- What it does: adds metal on top of a tool arm, above the cross bore for a brace.
- Arm: 6061-T6, 60 mm deep and about 92 mm wide here. All its edges are rounded to 10 mm.
- Bore: 14.5 mm, running across the arm at mid-depth.
- Flat on top, measured from the arm's inboard side: from 10 mm to about 81 mm at its narrowest.
- Load: a 25 kg tool, 223 mm ahead of the bore, snatched at three times its weight. That bends the arm with 164 N m.
- Sea water. Twelve a year.

Strength asks little of this pad. The arm alone carries 164 N m at about 3 MPa, and the bore lies at mid-depth, where bending is least. So it can be a plain blank, laser-cut from 6 mm 5052-H32, which welds well to the arm and needs no machining.

It is 64 mm long, so it reaches about 25 mm past the bore on each side. Its 60 mm width is set by the weld: on the narrowest part of the flat it leaves about 5 mm outboard and 6 mm inboard for a fillet, clear of the arm's rounded edges. Corners of 8 mm let the bead run round without stopping.

The model, in build123d:

```python
"""Arm boss. The raised pad where the brace meets an arm."""

from math import acos, sin, tan
from build123d import *

ARM_BOSS = (64, 60, 6)


def path(corners, closed=True):
    """Lines through corners (x, y), rounded where a corner is (x, y, radius)."""
    spots, ends = [Vector(c[0], c[1]) for c in corners], []
    for k, (corner, spot) in enumerate(zip(corners, spots)):
        if len(corner) < 3:
            ends.append([spot])
            continue
        back, on = (spots[k - 1] - spot).normalized(), (spots[(k + 1) % len(spots)] - spot).normalized()
        half, radius = acos(back.dot(on)) / 2, corner[2]
        ends.append([spot + back * radius / tan(half), spot + (back + on).normalized() * radius * (1 / sin(half) - 1), spot + on * radius / tan(half)])
    edges = []
    for k, end in enumerate(ends):
        edges += [Edge.make_three_point_arc(*end)] if len(end) == 3 else []
        after = ends[(k + 1) % len(ends)][0]
        if (closed or k < len(ends) - 1) and (after - end[-1]).length > 1e-6:
            edges.append(Edge.make_line(end[-1], after))
    return Wire(edges)


def upward(face):
    return face if face.normal_at().Z > 0 else -face


def outline(corners):
    return upward(Face(path(corners)))


def oblong(x0, x1, y0, y1, radius=0):
    return outline([(x, y, radius) if radius else (x, y) for x, y in ((x0, y0), (x1, y0), (x1, y1), (x0, y1))])


length, width, height = ARM_BOSS
with BuildPart() as part:
    extrude(oblong(-length / 2, length / 2, -width / 2, width / 2, 8), height)

result = part.part
```
